Design the rear half of a 3.6 kg tracked robot's lower tub. Measure in mm from the floor, the centre plane and the joint with the front half.

- Front half: four tabs, 4 thick, reach 9 back. Undersides: 25 up at ±50, 60 up at ±72. Screws 4.5 back.
- Wheel brackets seat on outer faces at ±80.
- Drive axis: 146 back, 32 up. Inside each face sits a motor, 25 across, with two M3 screws 17 apart in a level line; peak 1.0 N m. The outer bracket has a 9.6 spigot, and screws 19 forward, 6 down and 6 forward, 19 up.
- M5 wheel axle each side: 15 back, 32 up, tightened from outside.
- Circuit board 130 × 90, holes 120 × 80, centred 68 back, underside 24 up.
- Side walls rest 70 up; screws at ±73, 70 and 106 back.
- Screws of joint, brackets, board and side walls: thread-forming, 2.9.

Stay 10 clear of the floor. Dry, indoors. We need one a year.

Most of this part is mounting points in one open box, and only one is needed, so I print it in PETG, floor down, with supports under the rounded stern and under the two nut pockets, which jut 9.6 mm from the walls, 7 mm above the inner floor. Walls and floor are 3 mm. The floor's underside is 14 mm up.

The motors set the length. Their bodies reach 158.5 mm back, so the tub runs to 166 mm and slopes in above them to 150 mm.

At peak torque each motor screw takes 1.0 N m / 17 mm = 59 N. On 3 × 3 mm of wall that is 6.5 MPa, which PETG bears.

The axle bolts can be turned only from outside, so a pocket inside each wall holds nut and washer. Cones behind the bracket screws give them thread beyond the thin wall. The upper joint pads and the side-wall lugs taper into the sides. Four 7 mm posts carry the board. The screws of joint, side walls, board and brackets form their own thread in 2.3 mm holes.

The model, in build123d:

```python
"""Rear hull. x runs from the centre plane, z up from the floor, y back from 80 ahead of the joint."""

import functools
from math import sqrt
from build123d import *

UP = (0, 0, 1)
RIGHT = (1, 0, 0)
BACK = (0, 1, 0)
CUT = Mode.SUBTRACT
CLEAR = 3.3
PILOT = 2.3
PLAY, LEAD_IN, WALL, PLATE = 0.3, 0.4, 3, 4
HULL_HALF, HULL_BOTTOM, HULL_TOP, HULL_ROUND = 80, 14, 70, 22
HULL_FRONT, HULL_SPLIT, HULL_REAR = -52, 80, 246  # two halves, to fit the printer's bed
HULL_FLOOR, HULL_INSIDE = HULL_BOTTOM + WALL, HULL_HALF - WALL
HULL_LAP, HULL_LAP_SCREWS = 9, [(50, 25), (72, 60)]  # tabs of the front half lie on pads of the rear half: x, z of the pads' faces
BODY_REAR = 230
WALL_SCREW_X, WALL_SCREW_Y = 73, (-16, 56, 150, 186)
BOARD = (130, 90, 1.6)
BOARD_AT = (0, 148, 24)
BOARD_HOLES = (120, 80)
TRACK_THICK = 5
WHEEL_R = 27
AXLE_Z = WHEEL_R + TRACK_THICK
SPROCKET = (226, AXLE_Z)
IDLERS = {"front": (-28, AXLE_Z), "raised": (30, 61), "road": (95, AXLE_Z)}
CHEEK_SCREWS = [(-19, -6), (-6, 19)]  # from the sprocket's axis
AXLE_SLOT, AXLE_NUT, NUT_POCKET = 5, (8, 6.2), 10  # the front axle's travel; M5 lock nut: flats, height
CHEEK_FLANGE = HULL_HALF + 5
CHEEK_SPIGOT = 9.6
MOTOR_HOLES = 17


def plus(a, b):
    return tuple(u + v for u, v in zip(a, b))


def seat(x, y, z, out, along=None):
    """A frame on a face: z points out of it, as a screw's head does."""
    return Location(Plane((x, y, z), x_dir=along or ((0, 1, 0) if out[0] else (1, 0, 0)), z_dir=out))


def pair(x, y, z, out):
    """A seat on the right and its twin on the left."""
    return [seat(x, y, z, out), seat(-x, y, z, (-out[0], out[1], out[2]))]


def on(frame, seats):
    return [frame * s for s in seats]


def sunk(seats, depth, turned=False):
    return [s * Pos(0, 0, -depth) * Rot(180 * turned, 0, 0) for s in seats]


def grid(across, along, z=0):
    return [Pos(i * across / 2, j * along / 2, z) for i in (1, -1) for j in (1, -1)]


AXLES = pair(0, *SPROCKET, RIGHT)
SEATS_HULL = [s for x, z in HULL_LAP_SCREWS for s in pair(x, HULL_SPLIT + HULL_LAP / 2, z + PLATE, UP)]
SEATS_WALL = [s for y in WALL_SCREW_Y for s in pair(WALL_SCREW_X, y, HULL_TOP + PLATE, UP)]
SEATS_BOARD = on(Pos(BOARD_AT), grid(*BOARD_HOLES, BOARD[2]))
SEATS_MOTOR = [Pos(s * MOTOR_HOLES / 2, 0, 0) for s in (1, -1)]
SEATS_TRACK_MOTOR = [a * Pos(0, 0, HULL_HALF) * s for a in AXLES for s in SEATS_MOTOR]
SEATS_CHEEK = [s for at in CHEEK_SCREWS for s in pair(CHEEK_FLANGE, *plus(SPROCKET, at), RIGHT)]


def block(x, y, z, mode=Mode.ADD):
    """A box between three pairs of limits."""
    with Locations(tuple(sum(span) / 2 for span in (x, y, z))):
        Box(*(abs(b - a) for a, b in (x, y, z)), mode=mode)


def blocks(x, y, z, mode=Mode.ADD):
    """The same on the right and on the left."""
    for s in (1, -1):
        block((s * x[0], s * x[1]), y, z, mode)


def boss(seats, d, depth, start=0, mode=Mode.ADD):
    """A cylinder under each seat, from start to depth."""
    with Locations(*sunk(seats, (start + depth) / 2)):
        Cylinder(d / 2, depth - start, mode=mode)


def bore(seats, d, depth, start=0):
    boss(seats, d, depth, start, CUT)


def countersink(seats, d, wide):
    """A 90 degree cone from the diameter wide at each seat down to d."""
    with Locations(*sunk(seats, (wide - d) / 4)):
        Cone(d / 2, wide / 2, (wide - d) / 2, mode=CUT)


def outline(plane, points, radius=0):
    with BuildSketch(plane) as sketch:
        area = sum(a[0] * b[1] - a[1] * b[0] for a, b in zip(points, [*points[1:], points[0]]))
        Polygon(*(points if area > 0 else points[::-1]), align=None)
        if radius:
            fillet(sketch.vertices(), radius)
    return sketch.sketch


@functools.cache
def hull():
    """The whole tub, before it is split."""
    with BuildPart() as part:
        for inset, mode in ((0, Mode.ADD), (WALL, CUT)):
            with BuildSketch(Plane.YZ) as side:
                bottom, slope = HULL_BOTTOM + inset, 0.5 * inset
                Polygon((HULL_FRONT + inset, bottom), (HULL_REAR - inset, bottom), (HULL_REAR - inset, HULL_TOP - 23 - inset / 3),
                        (BODY_REAR - inset, HULL_TOP - 2 - slope), (BODY_REAR - inset, HULL_TOP), (HULL_FRONT + inset, HULL_TOP), align=None)
                fillet(side.vertices().group_by(Axis.Y)[0], HULL_ROUND - inset)
            extrude(amount=HULL_HALF - inset, both=True, mode=mode)
        for y in WALL_SCREW_Y:
            for s in (1, -1):
                lug = [(s * HULL_INSIDE, HULL_TOP), (s * (WALL_SCREW_X - 4), HULL_TOP), (s * (WALL_SCREW_X - 4), HULL_TOP - 12), (s * HULL_INSIDE, HULL_TOP - 22)]
                extrude(outline(Plane.XZ.offset(-y), lug), 4, both=True)
        bore(SEATS_WALL, PILOT, 15)
        for name, (y, z) in IDLERS.items():  # nut and washer drop into a pocket that holds them on the axle's line
            travel, flats = AXLE_SLOT * (name == "front"), AXLE_NUT[0] + PLAY  # the front axle slides to tension the track
            half, corner = travel / 2, flats / sqrt(3)
            blocks((HULL_INSIDE - NUT_POCKET + 0.4, HULL_INSIDE), (y - half - 8, y + half + 8), (z - 8, z + 9))
            nut = [(y + s * (half + dy), z + dz) for s in (1, -1) for dy, dz in [(corner / 2, -flats / 2), (corner, 0), (corner, 8), (corner + 0.5, 9)][::s]]
            washer = [(y + s * (half + 5.2), z + dz) for s, dz in ((-1, -5.2), (1, -5.2), (1, 15), (-1, 15))]
            for s in (1, -1):
                extrude(outline(Plane.YZ.offset(s * HULL_INSIDE), nut), AXLE_NUT[1] + 1.4, dir=(-s, 0, 0), mode=CUT)
                extrude(outline(Plane.YZ.offset(s * HULL_INSIDE), washer, 5.1), 1.3, dir=(-s, 0, 0), mode=CUT)
            with BuildSketch(Plane.YZ):
                with Locations((y, z)):
                    SlotCenterToCenter(travel, 5.3) if travel else Circle(5.2 / 2)
            extrude(amount=HULL_HALF, both=True, mode=CUT)
            countersink(pair(HULL_HALF, y, z, RIGHT), 5.2, 5.2 + 2 * LEAD_IN)
    return part.part


def lap_bracket(y, top):
    """Under a hull screw on each side wall."""
    inner = HULL_LAP_SCREWS[1][0] - 5
    for s in (1, -1):
        section = [(s * HULL_INSIDE, top), (s * inner, top), (s * inner, top - 10), (s * HULL_INSIDE, top - 10 - HULL_INSIDE + inner)]
        extrude(outline(Plane.XZ.offset(-y[0]), section), y[1] - y[0], dir=BACK)


with BuildPart() as part:
    add(hull())
    split(bisect_by=Plane.XZ.offset(-HULL_SPLIT), keep=Keep.BOTTOM)
    (floor_x, floor_z), (_, side_z) = HULL_LAP_SCREWS
    lap = (HULL_SPLIT, HULL_SPLIT + HULL_LAP)
    block((-floor_x - 8, floor_x + 8), lap, (HULL_FLOOR, floor_z))
    lap_bracket(lap, side_z)
    bore(SEATS_HULL, PILOT, 13.6)
    boss(SEATS_BOARD, 7, BOARD_AT[2] + BOARD[2] - HULL_FLOOR, BOARD[2])
    bore(SEATS_BOARD, PILOT, 10.2)
    with Locations(*sunk(SEATS_CHEEK, 5 + WALL + 3)):
        Cone(3, 7, 6)
    bore(SEATS_CHEEK, PILOT, 14)
    bore(pair(HULL_HALF, *SPROCKET, RIGHT), CHEEK_SPIGOT + 0.8, WALL)
    bore(SEATS_TRACK_MOTOR, CLEAR, WALL)

result = part.part
```
